Sweat and splashes must not enter a wearable drive between its plastic deck and the metal plate screwed on top. The two faces are held 1.2 mm apart by a metal land round the motor's shaft. With the strut's axis as origin, the plate's edge is an arc of 15.6 mm radius about (-1.5, -10.5), cut straight at y = -13.2 and x = 12. The land is centred on (0, -21.7): 6.4 mm across its middle, tapering to ends of 1.8 mm radius 4.7 mm to either side. The motor's two M1.6 screws pass through these ends and draw deck and plate together. Two 2.2 mm screws pass at (-10.3, -21.0) and (8.6, -19.8), outside the land; they hold a plastic cover, whose rim stands on the deck just outside the arc. The joint is closed once and stays closed. 3,000 a year.

The gap is fixed by metal, so thickness alone sets the squeeze. A 1.5 mm sheet in a 1.2 mm gap is pressed by 20%, and the land keeps the motor's screws from crushing it further. At the two 2.2 mm screws, which the land doesn't reach, the cover's rim does that. Silicone stays soft over years against sweat.

A flat outline without steps suits a steel-rule die, which cuts it from sheet in one stroke. The outside follows the plate's edge. The opening for the land is drawn 0.05 mm larger all round, and the gasket is located by it. Such a die cuts rubber only to about 0.25 mm, so a tight gasket has to be stretched over the land: rubber caught on top of it would hold the gap open.

The screw holes are 2.2 mm, the same as the screws, so that the squeezed rubber closes on them. Only 0.8 mm of material is left between hole and edge there. That is narrow, and the sheet has to be laid flat before the screws go in.

The model, in CadQuery:

```python
"""Gasket."""

import math
import cadquery as cq

WALL = 1.5
COVER_AT = (-1.5, -10.5)
FORK_HALF = 14
GASKET_T = 1.5
CHASSIS_R = 15.6
CHASSIS_BACK = -13.2
LAND_R = 3.2
LAND_END_R = 1.8
GEAR_MODULE = 0.5
NUT_TEETH = 32
IDLER_TEETH = 21
PINION_TEETH = 12
PINION_SHIFT = 0.4
IDLER_Y = -GEAR_MODULE * (NUT_TEETH + IDLER_TEETH) / 2
MOTOR_Y = IDLER_Y - GEAR_MODULE * ((IDLER_TEETH + PINION_TEETH) / 2 + PINION_SHIFT)
MOTOR_SCREW_X = 4.7
BOSS_R = 13.7
BOSS_ANGLES = (230, 317.5)
SADDLE_SCREW_D = 2.2


def polar(r, angle, centre=(0, 0)):
    return centre[0] + r * math.cos(math.radians(angle)), centre[1] + r * math.sin(math.radians(angle))


BOSSES = [polar(BOSS_R, a, COVER_AT) for a in BOSS_ANGLES]


def chassis(height):
    length, width = 3 * CHASSIS_R, 2 * CHASSIS_R
    room = (
        cq.Workplane("XY")
        .box(length, width, height, centered=False)
        .translate((FORK_HALF - WALL - 0.5 - length, CHASSIS_BACK - width, 0))
    )
    return cq.Workplane("XY").moveTo(*COVER_AT).circle(CHASSIS_R).extrude(height).intersect(room)


def chassis_land(height, more=0):
    """Takes the motor screws' pull, and limits the gasket's squeeze."""
    lean = math.degrees(math.acos((LAND_R - LAND_END_R) / MOTOR_SCREW_X))
    middle, end = LAND_R + more, LAND_END_R + more
    land = cq.Workplane("XY", origin=(0, MOTOR_Y, 0)).moveTo(*polar(middle, -lean))
    for a in (0, 180):
        centre = polar(MOTOR_SCREW_X, a)
        land = (
            land.lineTo(*polar(end, a - lean, centre))
            .threePointArc(polar(end, a, centre), polar(end, a + lean, centre))
            .lineTo(*polar(middle, a + lean))
            .threePointArc(polar(middle, a + 90), polar(middle, a + 180 - lean))
        )
    return land.close().extrude(height)


screw_holes = cq.Workplane("XY").pushPoints(BOSSES).circle(SADDLE_SCREW_D / 2).extrude(GASKET_T)

gasket = chassis(GASKET_T).cut(chassis_land(GASKET_T, 0.05)).cut(screw_holes)

result = gasket
```
